One of two gripper fingers on a toy robot arm, turned directly by a servo, which also moves the opposite finger through this one. Datum: servo axis; z up from the forearm's top face; x forward with the gripper shut.

- Servo horn: hub 7 mm from z 1.2 to 5.3; one arm from z 3.8 to 5.3, narrowing from 5.4 mm wide at the axis to 3.8 at 14.5 mm out, with a round end reaching 16.4 mm, with 1 mm holes every 2 mm from 6.5 to 14.5 mm out.
- The servo case ends at z 0.8.
- The opposite finger turns 18.2 mm away, on the -y side, at equal speed, with teeth of module 1, 18 to the circle, 20° pressure angle, between z 2.2 and 6.4.
- Travel: 3° past shut to 60° open.
- Grip a 30 mm cube of 8 g against the opposite finger's pad, 40 to 49 mm ahead; torque 0.05 N m lasting, 0.10 at stall.
- Low mass, since it rides at the arm's end.
- Indoors, 200 a year.

Gear, arm and pad are one PLA print, 4.2 mm thick, with 11 teeth, since 63° of travel never uses the full circle. With both fingers on the cube, half the stall torque crosses the mesh: 0.05 / 0.009 = 5.6 N on a tooth. If the opposite finger alone is stopped, all of it does: 0.10 / 0.009 = 11 N. At a form factor of 0.31 that bends the tooth with 11 / (4.2 x 1 x 0.31) = 8.5 MPa, which PLA, at about 50 MPa, carries easily.

The horn drops in from above and lies along the arm's root, where there is most width. Its recess leaves 1.6 mm below the horn's arm. Two 1.4 x 3 mm screws come up through this and bite 1.4 mm into the horn, so the finger can't sink off it on to the servo; the horn's arm itself keeps it from lifting.

The arm bows outward round the cube and returns to a pad 9.8 mm long. The pad is 9 mm deep, more than twice the arm, to steady the cube. At 0.05 N m it presses with about 0.62 N, half the torque at 40 mm.

Printed top face down, the pad tapers upwards and needs no support.

The part in FreeCAD (millimetres):

```python
"""Driven finger. z = 0 is the forearm's mid-height, 6.6 under its top face, the brief's datum."""

import math
import FreeCAD as App
import Part
from FreeCAD import Vector

HORN_FIT = 0.15         # round a horn
LEAD_IN = 0.4
EAR_HIGH = 18.6
SERVO_H = 30.8
HORN_HUB = 7
HORN_REACH, HORN_ROOT, HORN_TIP = 14.5, 5.4, 3.8
HORN_HOLES = [HORN_REACH - 2 * k for k in range(5)]
CLAW_SEAT = -1.8
CLAW_SERVO_Z = CLAW_SEAT - EAR_HIGH
FINGER_LOW, FINGER_TOP, PAD_LOW = 8.8, 13, 4
FINGER = [(-1.4, 7.4), (20.3, 19), (34, 18.8), (49.3, 2.5), (49.3, -9), (39.5, -9), (39.5, 1), (32.7, 8), (20.3, 8.2), (8.6, -1), (6.5, -4)]
PAD_FLAT, PAD_ROOT = 1.2, 5.5
MODULE, TEETH, THINNING, PRESSURE = 1, 18, 0.04, 20       # with the centres 0.2 wide, 0.23 of backlash
ADDENDUM, DEDENDUM, CROWN = 1.15, 1.25, 0.2       # long teeth, which stay in mesh over the idler's play
FIRST_TOOTH = 112
DRIVEN_TEETH = 11
FINGER_HORN_TURN = 33
ARM_SCREWS = (HORN_HOLES[0], HORN_HOLES[-1])
ARM_SCREW_CLEAR = 1.7

ORIGIN, UP = Vector(0, 0, 0), Vector(0, 0, 1)


def polar(r, angle, z=0):
    return Vector(r * math.cos(math.radians(angle)), r * math.sin(math.radians(angle)), z)


def outline(points):
    return Part.Face(Part.makePolygon(points + points[:1]))


def horn_outline(grow, z):
    hub, root, tip = HORN_HUB / 2 + grow, HORN_ROOT / 2 + grow, HORN_TIP / 2 + grow
    # Where the arm's straight sides leave the hub
    slope = (tip - root) / HORN_REACH
    a, b, c = 1 + slope ** 2, 2 * slope * root, root ** 2 - hub ** 2
    x = (-b + math.sqrt(b ** 2 - 4 * a * c)) / (2 * a)
    y = root + slope * x
    return Part.Wire([
        Part.Arc(Vector(x, -y, z), Vector(-hub, 0, z), Vector(x, y, z)).toShape(),
        Part.LineSegment(Vector(x, y, z), Vector(HORN_REACH, tip, z)).toShape(),
        Part.Arc(Vector(HORN_REACH, tip, z), Vector(HORN_REACH + tip, 0, z), Vector(HORN_REACH, -tip, z)).toShape(),
        Part.LineSegment(Vector(HORN_REACH, -tip, z), Vector(x, -y, z)).toShape(),
    ])


def horn_recess(mouth, depth):
    """The room for a horn, so deep under that height, with its lead-in."""
    room = Part.Face(horn_outline(HORN_FIT, mouth)).extrude(Vector(0, 0, -depth))
    lead_in = Part.makeLoft([horn_outline(HORN_FIT + LEAD_IN, mouth), horn_outline(HORN_FIT, mouth - LEAD_IN)], True, True)
    return room.fuse(lead_in).removeSplitter()


def gear(first, count):
    """The root circle and so many involute teeth with round tips, the first at that angle."""
    pitch = MODULE * TEETH / 2
    base, root, tip = pitch * math.cos(math.radians(PRESSURE)), pitch - DEDENDUM * MODULE, pitch + ADDENDUM * MODULE - CROWN
    height = FINGER_TOP - FINGER_LOW

    def roll(r):
        return math.degrees(math.tan(math.acos(base / r)) - math.acos(base / r))

    def half(r):
        return math.degrees((math.pi * MODULE / 2 - THINNING) / 2 / pitch) + roll(pitch) - roll(r)

    def point(r, side):
        return polar(r, side * half(max(r, base)), FINGER_LOW)

    tooth = Part.Face(Part.Wire([
        Part.LineSegment(point(root - 0.3, -1), point(base, -1)).toShape(),
        Part.Arc(point(base, -1), point(pitch, -1), point(tip, -1)).toShape(),
        Part.Arc(point(tip, -1), Vector(tip + CROWN, 0, FINGER_LOW), point(tip, 1)).toShape(),
        Part.Arc(point(tip, 1), point(pitch, 1), point(base, 1)).toShape(),
        Part.LineSegment(point(base, 1), point(root - 0.3, 1)).toShape(),
        Part.LineSegment(point(root - 0.3, 1), point(root - 0.3, -1)).toShape(),
    ])).extrude(Vector(0, 0, height))

    teeth = [tooth.rotated(ORIGIN, UP, first + k * 360 / TEETH) for k in range(count)]
    return Part.makeCylinder(root, height, Vector(0, 0, FINGER_LOW)).multiFuse(teeth).removeSplitter()


def hooked_arm(low, high):
    arm = outline([Vector(x, y, low) for x, y in FINGER]).extrude(Vector(0, 0, high - low))
    corners = [e for e in arm.Edges
               if e.BoundBox.ZLength > (high - low) / 2 and e.CenterOfMass.x > MODULE * TEETH]
    return arm.makeFillet(0.8, corners)


def finger_blank(first_tooth, teeth):
    """Part gear, hooked arm and deep pad."""
    face, back, tip = FINGER[4][1], FINGER[5][0], FINGER[4][0]
    pad = outline([Vector(back, y, z) for y, z in (
        (face, FINGER_LOW), (face, PAD_LOW), (face + PAD_FLAT, PAD_LOW), (face + PAD_ROOT, FINGER_LOW))])
    wedge = pad.extrude(Vector(tip - back, 0, 0)).common(hooked_arm(0, FINGER_LOW))
    arm = hooked_arm(FINGER_LOW, FINGER_TOP)
    return arm.fuse(gear(first_tooth, teeth)).removeSplitter().fuse(wedge).removeSplitter()


finger = finger_blank(FIRST_TOOTH, DRIVEN_TEETH)
# The horn lies in the top and its hub goes through
recess = horn_recess(FINGER_TOP, FINGER_TOP - CLAW_SERVO_Z - SERVO_H)
finger = finger.cut(recess.rotated(ORIGIN, UP, FINGER_HORN_TURN))
finger = finger.cut(Part.makeCylinder(HORN_HUB / 2 + HORN_FIT, FINGER_TOP))
# Two screws from below draw the finger up against the horn's arm
for r in ARM_SCREWS:
    finger = finger.cut(Part.makeCylinder(ARM_SCREW_CLEAR / 2, FINGER_TOP, polar(r, FINGER_HORN_TURN)))

result = finger.removeSplitter()
Part.show(result)
```
